- Two of these lock a threaded brass guide, M18 x 1, in an aluminium plate, one from each side.
- The plate's hole is 18.5 mm, chamfered to 19.1 mm at its mouths.
- An upright wall stands 17 mm from the guide's axis on the upper side, with a 2 mm fillet at its foot. The nut must turn past it on a spanner.
- Above the plate the guide has 12 mm of thread, of which 5 mm must stay free for height setting.
- Tightening 15 Nm; working load up to 700 N along the axis.
- Oil mist and frequent resetting.
- 1,600 a year.

Height is what counts here: every millimetre of nut is taken from the setting range. At 5 mm it leaves 7 mm above the plate, more than asked. Five turns of thread are enough. 15 Nm gives about 4.2 kN, and with 700 N added the thread shears at roughly 4,900/133 = 37 MPa.

Across flats I take 22 mm. The corners then swing at 12.7 mm, inside the fillet's edge at 15 mm. The face still bears on a ring from 19.1 to 21.6 mm, about 80 mm², so the plate sees some 61 MPa, which strong aluminium stands.

Both ends have the same 30° chamfers and thread mouths, so the nut fits either way up. It is turned and tapped from free-cutting hexagon bar, which leaves the flats ready made, and zinc plated against rust.

The model, in build123d:

```python
"""Thin nut."""

import math
from build123d import *

M18X1 = (18, 1, 17)
EDGE, LEAD_IN = 0.5, 0.3  # chamfers: on edges and hole mouths, and on small ones
NUT_AF, NUT_H = 22, 5


def half_section(*points):
    """A closed outline of (diameter, z) points, to be revolved about z."""
    with BuildSketch(Plane.XZ) as section:
        with BuildLine():
            Polyline([(d / 2, z) for d, z in points], close=True)
        make_face()
    return section.sketch


def through(d, length, mouth=EDGE):
    """What a hole from z = 0 to -length takes away, with both mouths chamfered."""
    with BuildPart() as hole:
        revolve(half_section((0, 0), (d + 2 * mouth, 0), (d, -mouth), (d, mouth - length), (d + 2 * mouth, -length), (0, -length)), Axis.Z)
    return hole.part


def hexagon(across_flats):
    with BuildSketch() as outline:
        RegularPolygon(across_flats / 2, 6, major_radius=False)
    return outline.sketch


def hex_outside(across_flats, bottom, top, corner=None):
    """Turned outline of a hexagon, with its 30 degree chamfers, from the bottom up."""
    face, corner = across_flats - 0.4, corner or across_flats * 1.16
    rise = (corner - face) / 2 * math.tan(math.radians(30))
    return [(face, bottom), (corner, bottom + rise), (corner, top - rise), (face, top)]


d = M18X1[0]
across_flats = NUT_AF
height = NUT_H
mouth = LEAD_IN

with BuildPart() as nut:
    revolve(half_section((0, 0), *hex_outside(across_flats, 0, height), (0, height)), Axis.Z)
    extrude(hexagon(across_flats), height, mode=Mode.INTERSECT)
    hole = through(d, height, mouth)
    with Locations((0, 0, height)):
        add(hole, mode=Mode.SUBTRACT)

result = nut.part
```
